A rope-pull emergency switch hangs under a folded stainless bracket on a conveyor's rounded end guard, and the bracket needs stiffening against the rope. The datum is the guard's axis. The guard is a half-round shell of 123 mm outside radius that runs on flat at the top. The bracket's upright is 3 mm thick and stands on it, with its inner face 35 mm toward the rounded end from the axis. Its flange has its underside 181 mm above the axis. The rope pulls at 162 mm, away from the upright on the flange's side, with up to 300 N. Only 36 mm of the upright's width rests on the guard. Beside the switch, 30 mm of the bracket's width is free. It is hosed daily, and we need 20 a year.

The rope pulls 44 mm above the upright's foot, so 300 N makes 13 N m there. The 36 mm that rests on the guard has a modulus of 36 × 3² / 6 = 54 mm³, which would see about 245 MPa and bend. A web parallel to the pull takes this bending. It has to stand beside the switch, off the rope's line, so some twist stays in the bracket.

I cut it by laser from 3 mm stainless 304, the bracket's own thickness, and weld it to upright and guard. Its foot follows the shell at a radius of 123.1 mm and is 47 mm long, from the upright to 12 mm past the axis. Alone it has a modulus of 3 × 47² / 6 = 1,100 mm³, and the bending stress falls to 12 MPa.

Up the bracket it reaches 178 mm, which leaves 3 mm free for the inside of the bend. From there its edge slopes down to a nose 6 mm high, so it takes little room and sheds water.

The part in CadQuery (millimetres):

```python
"""Switch gusset."""

import cadquery as cq

FAR = 400  # a cut that runs out of the piece

TAIL_X = -2184
TAIL_R = 123
CORD_Z = 162
SWITCH_X = -2222

foot, root = SWITCH_X + 3 - TAIL_X, 12
gusset = (
    cq.Workplane("XY")
    .polyline([(foot, 0), (root, 0), (root, TAIL_R + 6), (foot + 6, CORD_Z + 16), (foot, CORD_Z + 16)])
    .close()
    .extrude(3)
)
belt = (
    cq.Workplane("XY")
    .center(FAR / 2, 0)
    .slot2D(FAR + 2 * (TAIL_R + 0.1), 2 * (TAIL_R + 0.1))
    .extrude(3)
)

result = gusset.cut(belt)
```
